- One sheet of the fixed iron core in a 28-pole brushless motor; 50 sheets make a core 10 mm long.
- Outside it runs a ring of magnets, 51.5 mm across inside, at 1,700 rpm under rated torque and up to 2,200 rpm unloaded.
- Inside, the core sits on an aluminium tube of 33.34 mm with a flat 14.27 mm from the axis, toward +y. The flat must stop it turning under 4 N m.
- Twenty-four coils stand every 15°, one of them on +y. Each lies between radius 18.5 and 24.6 mm and reaches 2.7 mm to either side of its middle. The wire is 0.64 mm over its enamel, in two layers, and a flyer lays it from outside.
- The iron gets a 0.12 mm insulating skin in the slots.
- A plug carrier stands on the core's rear with two 1.2 mm spigots, at x = ±6.7, y = 15.8 mm.
- Needed: 75,000 a year.

At 75,000 a year a progressive die pays, and every sheet can be the same. I use DC01, 0.2 thick. It is cheap, and thin sheets limit eddy currents at 1,700/60 × 14 = 397 Hz under rated torque and 2,200/60 × 14 = 513 Hz unloaded; the iron loss is still to be tested at both.

The outside is 51.0, for an air gap of 0.25. Teeth are 2.8 wide. With the skin and two layers of wire, neighbouring coils then clear each other by only about 0.04 at their tightest, so a wider tooth would cost turns.

Each tooth ends in a shoe, 0.8 deep at the tooth and 0.5 at its tips, which keeps the wire in. The 2.4 mouths between shoes let the flyer's wire through. The yoke is 1.6 deep.

The 33.4 bore has a flat at 14.3 that matches the tube's. Two 1.3 holes take the carrier's spigots, and before that the pins that line up the stack.

The model, in build123d:

```python
"""Stator lamination. The sheets are stacked on a mandrel, by the flat and two pins in the small holes, and baked to one block in their bonding varnish."""

import math
from functools import cache
from build123d import *

TEETH = 24
STATOR_D, YOKE_D, STATOR_BORE = 51, 36.6, 33.4
KEY_FLAT = 14.3  # from the axis to the flat, toward +y, that clocks the stack
TOOTH_W, SLOT_MOUTH, SLOT_CORNER = 2.8, 2.4, 0.3
SHOE_ROOT, SHOE_TIP = 0.8, 0.5  # depth of the pole shoe at the tooth and at the slot's mouth
SHEET_T = 0.2
TOOTH_ANGLE = 360 / TEETH
LEG_X = 6.7
LEG_Y = 15.8
SPIGOT_HOLE_D = 1.3


def turned_by(x, y, angle):
    """The point (x, y) turned about the axis."""
    c, s = math.cos(math.radians(angle)), math.sin(math.radians(angle))
    return x * c - y * s, x * s + y * c


LEGS = [(x, LEG_Y) for x in (LEG_X, -LEG_X)]


def slot_corners():
    """The outline of one slot about +x, as (x, y, corner radius); it runs out past the rim."""
    side = [(*turned_by(YOKE_D / 2, TOOTH_W / 2, -TOOTH_ANGLE / 2), SLOT_CORNER),
            (*turned_by(STATOR_D / 2 - SHOE_ROOT, TOOTH_W / 2, -TOOTH_ANGLE / 2), SLOT_CORNER),
            (STATOR_D / 2 - SHOE_TIP, -SLOT_MOUTH / 2, SLOT_CORNER),
            (STATOR_D / 2 + 0.6, -SLOT_MOUTH / 2, SLOT_CORNER)]
    return side + [(x, -y, r) for x, y, r in reversed(side)]


@cache
def slots(lining=0):
    """All 24 slots, narrowed by a lining."""
    with BuildSketch() as slot:
        Polygon([(x, y) for x, y, _ in slot_corners()], align=None)
        fillet(slot.vertices(), SLOT_CORNER)
        if lining:
            offset(amount=-lining)
    with BuildSketch() as pattern:
        with PolarLocations(0, TEETH, TOOTH_ANGLE / 2):
            add(slot.sketch)
    return pattern.sketch


@cache
def core_outline():
    with BuildSketch() as core:
        Circle(STATOR_D / 2)
        Circle(STATOR_BORE / 2, mode=Mode.SUBTRACT)
        with Locations((0, KEY_FLAT)):
            Rectangle(2 * math.sqrt((STATOR_BORE / 2) ** 2 - KEY_FLAT ** 2), YOKE_D / 2 - KEY_FLAT, align=(Align.CENTER, Align.MIN))
        with Locations(LEGS):
            Circle(SPIGOT_HOLE_D / 2, mode=Mode.SUBTRACT)
        add(slots(), mode=Mode.SUBTRACT)
    return core.sketch


with BuildPart() as sheet:
    extrude(core_outline(), SHEET_T)

result = sheet.part
```
